One shaft on each side of a crawler carries torque from the last gear to the track's sprocket.

Positions in mm from the machine's middle plane, outward:

- Gear: hub 30 to 103, bore 35, keyway 10, clamped by a washer and M12 bolt at the inner end.
- Two ball bearings 35 × 72 × 17: 103 to 120 and 300 to 317. The shaft locates both inner rings from between.
- Oil seal for 42 diameter: 121 to 128.
- Sprocket hub: 317 to 374, bore 35, two opposite keyways 10 wide, clamped by a second M12 bolt and washer.
- Torque 700 N m either way. Track load 12 kN at 360, across the shaft.
- Inner end in gear oil; the rest dry.
- Yearly need: 400.

The shaft works hardest at the outer bearing and at the key seats just beyond it. At the bearing the track's load hangs 51.5 mm out: 12 kN gives 618 N m. At 35 mm diameter that is 147 MPa of bending and 83 MPa of torsion, 206 MPa together. It turns through this load with every revolution, so I choose 42CrMo4.

I start from bright 42 mm bar and leave it as it is between the bearings. Its two ends form the shoulders at 120 and 300 mm, against which the inner rings seat. At 300 mm the bending is still about 140 MPa and reverses with every turn, so a fatigue crack could start in a sharp root. Both roots therefore have a radius of 1 mm, which the bearings' corners of 1.1 mm clear. The seal's track is ground to 41.9 mm. The bearing seats are ground to 35.015 mm, and the parts beyond them are 34.96 mm, so that bearings, gear and hub slide on easily.

One key seat, 63 mm long, serves the gear. Two of 45 mm lie opposite each other for the sprocket hub. The shaft stops 1 mm short of the gear's hub and 2 mm short of the sprocket's, so both washers clamp the hubs. Each end has an M12 thread.

CAD program (CadQuery, mm):

```python
"""Half shaft."""

import cadquery as cq

LEAD_IN = 0.6
SEAT_35 = 35.015
SLIP_35 = 34.96
SHOULDER_R = 1  # the root of a loaded shoulder; the bearing's corner of 1.1 clears it

BOSS_Y = 132
SEAT_Y = 120
KEYS = {6: (6, 3.5), 8: (7, 4), 10: (8, 5), 12: (8, 5)}  # DIN 6885: height and depth in the shaft, by width


def tapped_end(z, way, d, depth):
    """A tapped hole in the end of a shaft, with the tap drill's run-out and point."""
    core = TAP_DRILL[d] / 2
    profile = [(0, 0), (d / 2, 0), (d / 2, depth), (core, depth), (core, depth + 6), (0, depth + 6 + 0.36 * core)]
    return cq.Workplane("XZ").polyline([(r, z + way * h) for r, h in profile]).close().revolve(360, (0, 0), (0, 1))


TAP_DRILL = {4: 3.3, 5: 4.2, 6: 5, 8: 6.8, 10: 8.5, 12: 10.2, 14: 12, 16: 14, 20: 17.5}
SEATS = [(35, 10, 63, 67, 1), *[(35, 10, 45, 345, side) for side in (1, -1)]]  # shaft diameter, key width, length, z of the middle, side in x

slip, seat = SLIP_35 / 2, SEAT_35 / 2

result = (
    cq.Workplane("XZ")
    .moveTo(0, 31)
    .lineTo(slip - LEAD_IN, 31)
    .lineTo(slip, 31 + LEAD_IN)
    .lineTo(slip, 102)
    .lineTo(seat, 102)
    .lineTo(seat, SEAT_Y - SHOULDER_R)
    .tangentArcPoint((seat + SHOULDER_R, SEAT_Y), relative=False)
    .lineTo(41.9 / 2 - LEAD_IN, SEAT_Y)
    .lineTo(41.9 / 2, SEAT_Y + LEAD_IN)
    .lineTo(41.9 / 2, BOSS_Y)
    .lineTo(42 / 2, BOSS_Y)
    .lineTo(42 / 2, 300 - LEAD_IN)
    .lineTo(42 / 2 - LEAD_IN, 300)
    .lineTo(seat + SHOULDER_R, 300)
    .tangentArcPoint((seat, 300 + SHOULDER_R), relative=False)
    .lineTo(seat, 317)
    .lineTo(slip, 317)
    .lineTo(slip, 372 - LEAD_IN)
    .lineTo(slip - LEAD_IN, 372)
    .lineTo(0, 372)
    .close()
    .revolve(360, (0, 0), (0, 1))
)

for d, width, length, z, side in SEATS:
    depth = KEYS[width][1]
    floor = cq.Plane(origin=(side * (d / 2 - depth), 0, z), xDir=(0, 0, 1), normal=(side, 0, 0))
    result = result.cut(cq.Workplane(floor).slot2D(length, width).extrude(depth + 0.1))

result = result.cut(tapped_end(31, 1, 12, 24)).cut(tapped_end(372, -1, 12, 24))
```
